- Guards loose motor wires where they pass through a hollow robot reducer whose inner shaft spins at up to 3,500 rpm.
- Datum: the front face of the forearm's 10.5 mm wall, where the tube goes in. Its seat there is a 21 mm hole, 9.75 mm long, as a step for an O-ring takes 0.75 mm off the rear face round it. The wall is cast aluminium A356.
- From the wall's rear face onward, the spinning parts leave a bore of only 21 mm.
- A 20 × 35 × 7 mm lip seal lies from 103.5 to 110.5 mm behind the datum. The tube enters it from the spring's side and turns in it at up to 70 rpm.
- Screw heads round the hole leave 39 mm across at the front.
- Inside goes a nylon lining of 0.9 mm wall, 1 mm with its glue, with at least 13 mm clear for the wires.
- Grease outside, wires inside.
- One for each robot, 300 a year.

Two diameters settle the tube: 20 mm for the seal and the 21 mm spinning bore, and 17 mm inside, which leaves 15 mm within the lining. That makes a 1.5 mm wall at the seal and 2 mm in the seat. Aluminium 6061-T6 would bear the press fit, with about 160 MPa at the bore against a yield of 240, but the lip would wear a groove in it. I turn it from C45, on the tailstock because it is 117 mm long. Steel is stiffer and takes about 330 MPa from the same fit, so the bar must be quenched and tempered, which yields at 430; normalised, it yields at 305.

A collar of 28 mm diameter and 3 mm thickness stops it against the wall and stays clear of the screw heads. Behind it come a groove 2 mm wide and 7 mm of seat, which is 0.05 mm oversize for the press fit. It then tapers to 20 mm by the wall's rear face, so the spinning shaft has 0.5 mm all round.

The lip would fold back if it met a square end from the spring's side. The last 3 mm therefore narrow to 18 mm. Seat, track and nose are ground: the seat for its fit, the others for the lip.

The groove lets the wheel run out where the ground seat meets the collar. Without it, the wheel would leave a fillet there, which keeps the collar off the hole's sharp front edge. The groove is 0.3 mm deep, so its floor lies 0.275 mm clear of the hole, and the 0.2 mm corner radius that the grooving tool leaves clears that edge too.

The model, in OpenSCAD:

```openscad
// Roll tube.

$fn = 96;

LEAD = 0.5;
GRIP = 0.05;
ROLL_SEAL = [20, 35, 7];
ROLL_TUBE_SEAT = 21;
ROOT_WALL = 10.5;
ROLL_TUBE_NOSE = [18, 3];
ROLL_TUBE_RELIEF = [2, 0.3];  // for the grinding wheel, next to the collar: width, depth

ROLL_TUBE_L = 114;
COLLAR = [28, 3];  // diameter, thickness
BORE = 17;

seat = ROLL_TUBE_SEAT + GRIP;
relief = seat - 2 * ROLL_TUBE_RELIEF[1];

// Revolves points [diameter, level] about the z axis.
module lathe(points) {
    rotate_extrude()
        polygon([for (p = points) [p[0] / 2, p[1]]]);
}

lathe([
    // collar
    [COLLAR[0] - 2 * LEAD, -COLLAR[1]],
    [COLLAR[0], -COLLAR[1] + LEAD],
    [COLLAR[0], -LEAD],
    [COLLAR[0] - 2 * LEAD, 0],
    // relief and seat
    [relief, 0],
    [relief, ROLL_TUBE_RELIEF[0]],
    [seat, ROLL_TUBE_RELIEF[0]],
    [seat, 9],
    // seal surface and nose
    [ROLL_SEAL[0], ROOT_WALL],
    [ROLL_SEAL[0], ROLL_TUBE_L - ROLL_TUBE_NOSE[1]],
    [ROLL_TUBE_NOSE[0], ROLL_TUBE_L],
    // bore
    [BORE, ROLL_TUBE_L],
    [BORE, -COLLAR[1] + LEAD],
    [BORE + 2 * LEAD, -COLLAR[1]]
]);
```
